This is the hidden bottom board of a covered belt tray for dry rooms. It ties the four walls together and carries everything inside.

- The walls are rebated along their lower inner edges. The rebates leave a room of 294 x 174 mm; above them the walls' inner faces are 291 x 171 mm apart. The rebates' height is cut to suit this part.
- Its underside ends flush with the walls' lower edges. A thin cover is glued under it, and a thin floor pad on top.
- When the full tray is lifted by its walls, the part hangs in the rebates. It then carries 14 N along a line 53 mm from the back wall's inner face, parallel to that wall, and 7 N spread over it. It may sag 1 mm at most.
- It has to go in without fitting by hand.
- 2,000 a year.

The sag settles the thickness. I take the board as a strip spanning 171 mm between the long walls. In 3 mm MDF the line load gives 14 × 53 × (3 × 171² − 4 × 53²)/(48 × 2700 × 661) = 0.66 mm, and the spread load adds 0.26 mm. A 2 mm board would go past 2 mm. MDF also stays flat and gives both glued layers a smooth ground.

The outline is 293.6 x 173.6 mm, which leaves 0.2 mm a side for glue and the saw's tolerance. Each edge still reaches 1.3 mm under the walls' shoulders. That is about 1,200 mm² of glue round the board, so 21 N puts under 0.02 MPa on it.

There are no holes, steps or rounded corners. The rebates run out square at the edges, so a plain rectangle fills them, and it can be sawn straight from stock sheet.

The part in OpenSCAD (millimetres):

```openscad
// Base.

$fn = 96;

LENGTH = 300;
DEPTH = 180;
WALL = 4;  // MDF inside the walls
BOARD = 3;  // MDF inside base, rails, dividers and ramp
SKIN = 0.5;  // leather and suede
REBATE = 1.5;  // depth of the rebates for base, back and front
PLAY = 0.4;  // round the base, at the ends of the insert's suede, and in a notch
BOX_LENGTH = LENGTH - 2 * SKIN;
BOX_DEPTH = DEPTH - 2 * SKIN;
LIP = WALL - REBATE;
WALL_LENGTH = BOX_LENGTH - 2 * LIP;  // back and front close on the sides' rebates
BASE_LENGTH = WALL_LENGTH - PLAY;
BASE_DEPTH = BOX_DEPTH - 2 * LIP - PLAY;

module base() {
    linear_extrude(BOARD)
        square([BASE_LENGTH, BASE_DEPTH], center = true);
}

base();
```
